Lid and console of a robotic mower's sealed housing; 40,000 a year, in sun and rain. Datum: ground, x=0 at the axle, rearward positive; mm.
- Tub rim at z=145, x=−274 to 182; half width 74 as far as x=−150, widening to 110 at x=−84, then 147 from there to x=118, then 98. A 3 mm cord lies 1.6 inside its edge.
- 4.2 screws from below, seats z=140.5: (−256,±48), (−223,±59), (−177,±60), (−63,±130), (103,±126), (146,±70).
- Console face z=200, under a flap with a 6 x 3 catch magnet at (114,−45).
- Console board 96 x 98 at x=105, top z=190; display x=86, under a 42 x 72 window glued onto the console face; five 10 mm rubber keys x=127, pitch 15.
- Sensor boards 24 x 38 under magnets: stop plunger (−60,0), sinking to z=195; hood (−215,0), (84,±114), z=181.
- 8 mm dial spindle at x=8, turning ±147° over nine settings; its detent screws down at x=53.
- Key housing screws (−66,±43); 3 mm rain electrodes (168,−42), (168,−32).

One ASA moulding with 2.5 mm walls makes both lid and console, so no joint lies between them for rain to find. ASA also keeps its colour in the sun.

The rim holds the cord in a groove 3.9 mm wide. Its roof stands 2.3 mm above the tub's rim, which squeezes the 3 mm cord by 23%. The screw bosses meet their seats at z=140.5, so a hard driver cannot crush the cord further. Ribs of 1.1 mm carry the pull of some screws to the walls.

The stop plunger enters a closed pocket with a 2.2 mm floor, and its magnet works through that. A collar round the pocket's mouth stands 12 mm above the console. The spindle passes a boss with a seat for an O-ring.

All boards hang from bosses. The roof over the three outer sensor boards lies at z=176, 5 mm below the hood's magnets. A frame round the keys presses on their rubber mat. The dial's end stops and its scale of nine ticks are moulded into the top.

The part in CadQuery (millimetres):

```python
"""Upper chassis."""

import math
import cadquery as cq

DRAFT = math.tan(math.radians(1))
FINE_DRAFT = math.tan(math.radians(0.6))  # ribs, bosses and hidden walls
SIDES = (-1, 1)
WALL = 2.5
PILOT = {2.9: 2.3, 3.5: 2.8, 4.2: 3.3}  # holes for thread-forming screws
HOOD_MAGNETS = [(-215, 0), (84, 114), (84, -114)]  # bump and lift sensing
TUB_HALF = 147
TUB_FRONT = -274
TUB_STEP = 118
TUB_BACK = 182
LID_FOOT, LID_TOP, CONSOLE_TOP = 142, 176, 200
CORD, CORD_INSET, CORD_Z = 3, 1.6, 146.2
WELL_TOP = 140.5
CHASSIS_SCREWS = [(-256, 48, 18), (-223, 59, 11), (-177, 60, 11), (-63, 130, 11), (103, 126, 10), (146, 70, 22)]  # x, y and the width of the well
TUB_RIBS = [(3, 45), (3, 180), (5, -30), (5, 90)]  # which of these screws, and the way in which a rib carries its pull to the sealed wall
LID_RIBS = [*TUB_RIBS, (4, 0), (4, 120)]
CUT_TRAVEL = 20
SCREW_X = 8
SCREW_FLAT = 208
HEIGHT_STEP = 5
STEP_ANGLE = 36
DIAL_OVERRUN = 3
HEIGHT_STEPS = range(-CUT_TRAVEL // HEIGHT_STEP, CUT_TRAVEL // HEIGHT_STEP + 1)
DIAL_END = HEIGHT_STEPS[-1] * STEP_ANGLE + DIAL_OVERRUN
KEY_X = -60
KEY_TRAVEL = 4
KEY_HOUSING_SCREW = (-66, 43)
KEY_TIP = 199
DIAL_R = 25
DETENT_X = 53
POINTER_T = 3
FLAP_MAGNET = (114, 45)
RAIN_ELECTRODES = [(168, -42), (168, -32)]
DISPLAY_X, BUTTON_X, BUTTONS = 86, 127, [-30, -15, 0, 15, 30]
KEYMAT_FOOT, KEYMAT_SQUEEZE = 3.2, 0.45
BOARD_T = 1.6
CONSOLE_AT = (105, 0, 188.4)
CONSOLE_HOLES = [(u, s * v) for u, v in ((-43, 44), (43, 44), (6.5, 20), (39, 24)) for s in SIDES]  # the inner four hold the board against the keymat's foot
SENSOR_HOLES = [(0, s * 14) for s in SIDES]
SENSOR_DROP = 8
SENSORS = [(KEY_X, 0, CONSOLE_TOP - WALL), *[(x, y, LID_TOP - WALL) for x, y in HOOD_MAGNETS]]
LEAD_D, LEAD_Y, LEAD_CLIPS = 3, 73, (-30, 45)  # the sensor leads run in clips under the lid


def outline(corners, inset=0.0, z=0.0):
    """The edges of a closed outline through corners (x, y) or (x, y, radius), moved inward by inset."""
    points, runs = [cq.Vector(c[0], c[1], z) for c in corners], []
    turn = math.copysign(1, sum(a.cross(b).z for a, b in zip(points, points[1:] + points[:1])))
    for before, p, after, corner in zip(points[-1:] + points, points, points[1:] + points[:1], corners):
        u, v = (p - before).normalized(), (after - p).normalized()
        p = p + cq.Vector(-u.y - v.y, u.x + v.x, 0) * (turn * inset / (1 + u.dot(v)))
        if len(corner) == 2:
            runs.append([p])
            continue
        radius, half = max(corner[2] - inset * math.copysign(1, u.cross(v).z * turn), 0.3), math.acos(u.dot(v)) / 2
        reach = radius * math.tan(half)
        runs.append([p - u * reach, p + (v - u).normalized() * (radius * (1 / math.cos(half) - 1)), p + v * reach])
    edges = []
    for run, following in zip(runs, runs[1:] + runs[:1]):
        if len(run) > 1:
            edges.append(cq.Edge.makeThreePointArc(*run))
        edges.append(cq.Edge.makeLine(run[-1], following[0]))
    return edges


def both_sides(half):
    """The corners of a whole outline, from those on its +y side."""
    return [*half, *[(c[0], -c[1], *c[2:]) for c in half[::-1] if c[1]]]


def pairs(spots):
    """Each spot and its twin across the centre line."""
    return [(p[0], s * p[1], *p[2:]) for p in spots for s in (SIDES if p[1] else (1,))]


def rect(x0, x1, y0, y1, *radius):
    return [(x0, y0, *radius), (x1, y0, *radius), (x1, y1, *radius), (x0, y1, *radius)]


def corner_face(a, b):
    """The round face between two arcs that share an upright axis."""
    start, end, centre = a.startPoint(), a.endPoint(), a.arcCenter()
    u, v = start - centre, end - centre
    top = cq.Vector(centre.x, centre.y, b.startPoint().z)
    profile = cq.Wire.makePolygon([centre, start, b.startPoint(), top], close=True)
    axis = cq.Vector(0, 0, math.copysign(1, u.cross(v).z))
    sector = cq.Solid.revolve(profile, [], math.degrees(u.getAngle(v)), centre, centre + axis)
    return next(face for face in sector.Faces() if face.geomType() in ("CONE", "CYLINDER"))


def between(*outlines):
    """A solid that runs straight from each outline to the next."""
    faces = [cq.Face.makeFromWires(cq.Wire.assembleEdges(edges)) for edges in (outlines[0], outlines[-1])]
    for first, second in zip(outlines, outlines[1:]):
        for a, b in zip(first, second):
            if a.geomType() == "LINE":
                corners = [a.startPoint(), a.endPoint(), b.endPoint(), b.startPoint()]
                faces.append(cq.Face.makeFromWires(cq.Wire.makePolygon(corners, close=True)))
            else:
                faces.append(corner_face(a, b))
    return cq.Solid.makeSolid(cq.Shell.makeShell(faces)).fix()


def block(corners, z0, z1, inset=0.0, draft=DRAFT):
    """The outline at z0, narrowing toward z1 by its draft."""
    if not draft:
        return cq.Solid.extrudeLinear(cq.Wire.assembleEdges(outline(corners, inset, z0)), [], cq.Vector(0, 0, z1 - z0))
    return between(outline(corners, inset, z0), outline(corners, inset + abs(z1 - z0) * draft, z1))


def cone(x, y, tip, root, d, draft=FINE_DRAFT):
    """An upright boss or cored hole, d across at its tip and wider at its root."""
    height = abs(root - tip)
    return cq.Solid.makeCone(d / 2, d / 2 + height * draft, height, cq.Vector(x, y, tip), cq.Vector(0, 0, math.copysign(1, root - tip)))


def bore(x, y, z0, z1, d):
    return cq.Solid.makeCylinder(d / 2, z1 - z0, cq.Vector(x, y, z0))


def pilot(x, y, mouth, bottom, size):
    """The cored hole for a thread-forming screw of that size."""
    return cone(x, y, bottom, mouth, PILOT[size] + 0.1 - 2 * abs(mouth - bottom) * FINE_DRAFT)


def rib(a, b, tip, root, t=1.4):
    """An upright rib from a to b in plan, t thick at its tip."""
    a, b = cq.Vector(*a, 0), cq.Vector(*b, 0)
    n = cq.Vector(0, 0, 1).cross(b - a).normalized() * (t / 2)
    return block([(p.x, p.y) for p in (a - n, b - n, b + n, a + n)], tip, root, draft=-FINE_DRAFT)


def polar(r, degrees):
    return r * math.cos(math.radians(degrees)), r * math.sin(math.radians(degrees))


def turned(x, y, degrees):
    """A place in plan, turned about the vertical."""
    return cq.Location(cq.Vector(x, y, 0), cq.Vector(0, 0, 1), degrees)


def solids(*shapes):
    return cq.Workplane().newObject(list(shapes))


TUB_PLAN = both_sides([(TUB_FRONT, 74, 16), (-150, 74, 20), (-84, 110, 12), (-84, TUB_HALF, 20), (TUB_STEP, TUB_HALF, 16), (TUB_STEP, 98, 5), (TUB_BACK - 4, 98, 20), (TUB_BACK, 0, 600)])
CONSOLE_PLAN = both_sides([(-106, 47, 36), (45, 61, 200), (158, 63.6, 20)])  # the flap overhangs its end, as a finger lip
KEYMAT_PLAN = rect(-9, 9, BUTTONS[0] - 8, BUTTONS[-1] + 8, 3)


def screw_ribs(ribs, tip, root, t, room):
    """The ribs from the chassis screws to the wall, trimmed to that room."""
    ends = [(*CHASSIS_SCREWS[k][:2], *polar(45, way)) for k, way in ribs]
    return [rib((x, s * y), (x + u, s * (y + v)), tip, root, t).intersect(room) for x, y, u, v in ends for s in SIDES]


def lid_body(inset, bottom=LID_FOOT):
    """The upper chassis as a solid, inset under its face."""
    tub = between(*[outline(TUB_PLAN, CORD_INSET + 1.9 + inset + step, z) for step, z in ((0, bottom), (0.6, LID_TOP - 4 - 0.6 * inset), (4 - 0.4 * inset, LID_TOP - inset))])
    console = between(*[outline(CONSOLE_PLAN, inset + step, z) for step, z in ((0, LID_TOP - 6), (0.5, CONSOLE_TOP - inset))])
    return tub.fuse(console).clean()


def lid_bosses():
    """x, y, tip, roof and screw size of the bosses that hang in the upper chassis."""
    sensors = [(x + u, y + v, z - SENSOR_DROP, z, 2.9) for x, y, z in SENSORS for u, v in SENSOR_HOLES]
    console = [(CONSOLE_AT[0] + u, v, CONSOLE_AT[2] + BOARD_T, CONSOLE_TOP - WALL, 2.9) for u, v in CONSOLE_HOLES]
    return [*sensors, *console, *[(x, y, WELL_TOP, LID_TOP - WALL, 4.2) for x, y, _ in pairs(CHASSIS_SCREWS)]]


def lid_sockets():
    """The blind holes for screws that come from above."""
    return [*pairs([KEY_HOUSING_SCREW]), (DETENT_X, 0)]


def lead_clips():
    """Where a sensor lead is pressed in between two jaws, and the way it runs there."""
    return [*[(x, s * LEAD_Y, 0) for x in LEAD_CLIPS for s in SIDES], (KEY_X + 4, -LEAD_Y + 14, 90), (-95, LEAD_Y, 0)]


def pointer_stop(side):
    """The rib on the lid that the dial's pointer meets."""
    stop = rib((DIAL_R - 4, side * POINTER_T), (DIAL_R + 3, side * POINTER_T), CONSOLE_TOP + 3, CONSOLE_TOP - 1, POINTER_T - 0.06)
    return stop.moved(turned(SCREW_X, 0, 180 + side * DIAL_END))


roof, plunger, pit = CORD_Z + CORD / 2 - 0.4, CONSOLE_TOP - WALL, KEY_TIP - KEY_TRAVEL - 0.3
catch = (FLAP_MAGNET[0], -FLAP_MAGNET[1])

lid = cq.Workplane(obj=lid_body(0)).union(solids(block(TUB_PLAN, LID_FOOT, roof + 2.2, CORD_INSET - 3.9)))
groove = block(TUB_PLAN, LID_FOOT - 1, roof, CORD_INSET - 1.95, FINE_DRAFT).cut(block(TUB_PLAN, LID_FOOT - 1, roof, CORD_INSET + 1.95, -FINE_DRAFT))
lid = lid.cut(solids(lid_body(WALL, LID_FOOT - 1), groove))

lid = lid.union(solids(*[cone(x, y, tip, top + 1, 2 * size) for x, y, tip, top, size in lid_bosses()]))
lid = lid.union(solids(*screw_ribs(LID_RIBS, LID_FOOT + 1, LID_TOP - 1, 1.1, lid_body(1))))
lid = lid.union(solids(*[cone(x, y, CONSOLE_TOP - 11.5, plunger + 1, 6.4) for x, y in lid_sockets()]))
lid = lid.union(solids(
    cone(SCREW_X, 0, SCREW_FLAT - 0.3, plunger + 1, 14),
    cone(KEY_X, 0, CONSOLE_TOP + 12, plunger + 1, 13),
    cone(KEY_X, 0, pit - 2.2, plunger + 1, 13.2),
    cone(*catch, CONSOLE_TOP - 5, plunger + 1, 9.4),
))
lid = lid.union(solids(*[rib((DETENT_X - 4, s * 4.8), (DETENT_X + 4, s * 4.8), CONSOLE_TOP + 1.2, plunger + 1) for s in SIDES]))  # they keep the detent spring from turning
lid = lid.union(solids(*[pointer_stop(s) for s in SIDES]))
lid = lid.union(solids(*[
    rib((-3, s * (LEAD_D / 2 + 0.7)), (3, s * (LEAD_D / 2 + 0.7)), LID_TOP - WALL - 7, LID_TOP - 1).moved(turned(x, y, way))
    for x, y, way in lead_clips() for s in SIDES
]))
frame = CONSOLE_AT[2] + BOARD_T + KEYMAT_FOOT - KEYMAT_SQUEEZE  # it seals on the keymat's foot
seal = block(KEYMAT_PLAN, frame, plunger + 1, -1.6, -DRAFT).cut(block(KEYMAT_PLAN, frame, plunger + 1, -0.2))
lid = lid.union(solids(seal.translate(cq.Vector(BUTTON_X, 0, 0))))

lid = lid.cut(solids(
    *[pilot(x, y, tip, top + 1, size) for x, y, tip, top, size in lid_bosses()],
    *[pilot(x, y, CONSOLE_TOP, CONSOLE_TOP - 10, 2.9) for x, y in lid_sockets()],
    cone(SCREW_X, 0, plunger, SCREW_FLAT, 8.15),
    bore(SCREW_X, 0, SCREW_FLAT - 2.5, SCREW_FLAT, 10.4),
    cone(KEY_X, 0, pit, CONSOLE_TOP + 13, 9.5),
    block(rect(DISPLAY_X - 15, DISPLAY_X + 15, -29, 29, 2), plunger, CONSOLE_TOP, draft=0),
    *[bore(BUTTON_X, y, plunger, CONSOLE_TOP, 10.6) for y in BUTTONS],
    bore(*catch, CONSOLE_TOP - 3, CONSOLE_TOP, 6.1),
    *[bore(x, y, LID_TOP - WALL, LID_TOP, 3.2) for x, y in RAIN_ELECTRODES],
))
# The height scale: the longer the tick, the higher the cut.
lid = lid.cut(solids(*[
    block(rect(DIAL_R + 6, DIAL_R + 11 + 0.75 * k, -0.5, 0.5), CONSOLE_TOP - 0.4, CONSOLE_TOP, draft=0).moved(turned(SCREW_X, 0, 180 - k * STEP_ANGLE))
    for k in HEIGHT_STEPS
]))

result = lid
```
